Behind a robot's elbow, a round opening gives access to the plugs of the motor leads, and it needs a closure that comes off often and takes the odd bump as the arm swings. The rim is 164 mm across, with three M5 threads on Ø144 at 60°, 180° and 300°, and a moving loop of five thin cables stands up to 38 mm out of it, within 57 mm of the centre. Seen from behind, with 0° at the right and 90° at the top, the loop hangs down the middle and comes nearest to the rim at 280°. An earth lug with an eye 10 mm across is screwed to the rim's face at 0°, its screw 70.5 mm from the centre, and stands 7 mm out. The motor leads carry 220 V, so the closure, if of metal, must be earthed through the rim, which is bare of paint. The cell is dry, 200 are made a year, and no mould may be bought.

The moving cables set the depth. They reach 38 mm out, and I want several millimetres over them, so the inside is 45 mm deep and the outside 49.

With no mould allowed, this becomes a sand casting in A356 with walls of about 4 mm, stiff enough for bumps. The rim is faced and stays bare, so that the cap is earthed through the housing, and the rest is painted. The side is nearly straight for 33 mm, leaning in 1 mm so that it draws from the sand. Then it bevels in by 17 mm over the last 16, which takes away the corner that would strike first.

The three screws sit in pockets of 10 mm radius that go down to 10 mm above the rim and open through the side. M5 × 20 screws are then long enough, and a straight key reaches them. At the loop's height the pockets' 4 mm walls reach in to 57 mm from the centre, but the loop passes the nearest, at 300°, with about 11 mm to spare. The side wall clears the earth lug by just over 2 mm.

The model, in build123d:

```python
"""Elbow cap."""

import math
from collections import namedtuple
from build123d import *

DRAFT_ANGLE = 1.2
DRAFT = math.tan(math.radians(DRAFT_ANGLE))
LEAD = 0.5  # lead-in chamfer of seats, spigots and shaft ends
DRILL_POINT = 140
SPOT = 1.5
PITCH = {3: 0.5, 4: 0.7, 5: 0.8, 6: 1, 8: 1.25, 10: 1.5, 12: 1.75, 36: 1.5}
CORE = {3: 2.5, 4: 3.3, 5: 4.2, 6: 5, 8: 6.8, 10: 8.5, 36: 34.5}
CLEAR = {3: 3.4, 4: 4.5, 5: 5.5, 6: 6.6, 8: 9, 10: 11, 12: 14}
SINK = {3: 6.5, 4: 8, 5: 10, 6: 11, 8: 14, 10: 18, 12: 25}
TUBE_R = 82
CAP_LEVELS, CAP_SCREW_R, CAP_FLOOR = ((0, 0), (33, 1), (49, 18)), 72, 10


def sin(a):
    return math.sin(math.radians(a))


def cos(a):
    return math.cos(math.radians(a))


def polar(r, a):
    return r * cos(a), r * sin(a)


def ring(face, pcd, angles, start=0):
    angles = [start + 360 * k / angles for k in range(angles)] if isinstance(angles, int) else angles
    return [face * Pos(*polar(pcd / 2, a)) for a in angles]


def level(z):
    return Pos(0, 0, z)


Screws = namedtuple("Screws", "m length grip places")
CAP_SCREWS = Screws(5, 20, CAP_FLOOR - SPOT, ring(level(CAP_FLOOR - SPOT), 2 * CAP_SCREW_R, 3, 60))
Holes = namedtuple("Holes", "kind places d depth through sink", defaults=(False, None))


def passing(screws, sink=0, frame=Pos(), wide=None):
    """Clearance holes for a set of screws."""
    return Holes("drilled", [frame * p for p in screws.places], CLEAR[screws.m], screws.grip, True, (wide or SINK[screws.m], sink) if sink else None)


def drilled_depth(h):
    """How deep the drill's full diameter goes in a blind hole."""
    return h.depth + {"tapped": 2 * PITCH.get(h.d, 1), "reamed": 1}.get(h.kind, 0)


def drill_size(h):
    return CORE[h.d] if h.kind == "tapped" else round(h.d - 0.2, 1) if h.kind == "reamed" else h.d


def revolved(points):
    with BuildPart() as solid:
        with BuildSketch(Plane.XZ):
            Polygon(*points, align=None)
        revolve(axis=Axis.Z)
    return solid.part


def cutter(h):
    """What one hole takes away."""
    r, core = h.d / 2, drill_size(h) / 2
    top = [(0, h.sink[1]), (h.sink[0] / 2, h.sink[1]), (h.sink[0] / 2, 0), (r, 0)] if h.sink else [(0, 0), (r + LEAD, 0), (r, -LEAD)] if h.kind == "bored" else [(0, 0), (r, 0)]
    if h.through or h.kind in ("bored", "milled"):
        return revolved([*top, (r, -h.depth), (0, -h.depth)])
    step = [(core, -h.depth), (core, -drilled_depth(h))] if core < r else []
    return revolved([*top, (r, -h.depth), *step, (0, -drilled_depth(h) - core / math.tan(math.radians(DRILL_POINT / 2)))])


def cut_holes(table):
    """Takes a table of holes out of the part that is being built."""
    for h in table.values():
        tool = cutter(h)
        add([p * tool for p in h.places], mode=Mode.SUBTRACT)


def lofted(outline, levels, frame=Pos()):
    """A solid through outline(inset) at each (z, inset) of a frame."""
    return Solid.make_loft([(frame * level(z) * outline(inset)).face().outer_wire() for z, inset in levels], ruled=True)


def slot(a, b, r):
    with BuildSketch() as sketch:
        SlotCenterPoint(((a[0] + b[0]) / 2, (a[1] + b[1]) / 2), b, 2 * r)
    return sketch.sketch


def disc(r):
    with BuildSketch() as sketch:
        Circle(r)
    return sketch.sketch


Shell = namedtuple("Shell", "outline outside inside screws ways pocket wall")
ELBOW_CAP = Shell(lambda i: disc(TUBE_R - i), CAP_LEVELS, ((0, 4), (31.5, 5.2), (45, 19.5)), CAP_SCREWS, (60, 180, 300), 10, 4)


def screw_pockets(shell, grow, z0):
    floor = shell.screws.grip + SPOT
    levels = [(z, (floor - z) * 2 * DRAFT) for z in (z0, shell.outside[-1][0] + 1)]
    return [lofted(lambda i: slot((0, 0), (30, 0), shell.pocket + grow - i), levels, Pos(p.position.X, p.position.Y) * Rot(0, 0, a)) for p, a in zip(shell.screws.places, shell.ways)]


def shell_skin(shell, stock=0):
    (z, inset), *_ = shell.outside[1:]
    with BuildPart() as skin:
        add(lofted(shell.outline, [(-stock, -stock * inset / z), *shell.outside[1:]]))
        add([p.fillet(min(shell.pocket - 6, 3), p.faces().sort_by(Axis.Z)[0].edges()) for p in screw_pockets(shell, 0, shell.screws.grip + SPOT)], mode=Mode.SUBTRACT)
    return skin.part


def shell_room(shell, stock=0):
    with BuildPart() as room:
        add(lofted(shell.outline, [(-stock - 1, shell.inside[0][1] - (stock + 1) * DRAFT), *shell.inside[1:]]))
        fillet(room.faces().sort_by(Axis.Z)[-1].edges(), 4)
        add(screw_pockets(shell, shell.wall, -stock - 2), mode=Mode.SUBTRACT)
    return room.part


def shell_holes(shell):
    return {"screw holes": passing(shell.screws, SPOT, wide=12)}


shell = ELBOW_CAP

with BuildPart() as cover:
    add(shell_skin(shell))
    add(shell_room(shell), mode=Mode.SUBTRACT)
    cut_holes(shell_holes(shell))

result = cover.part
```
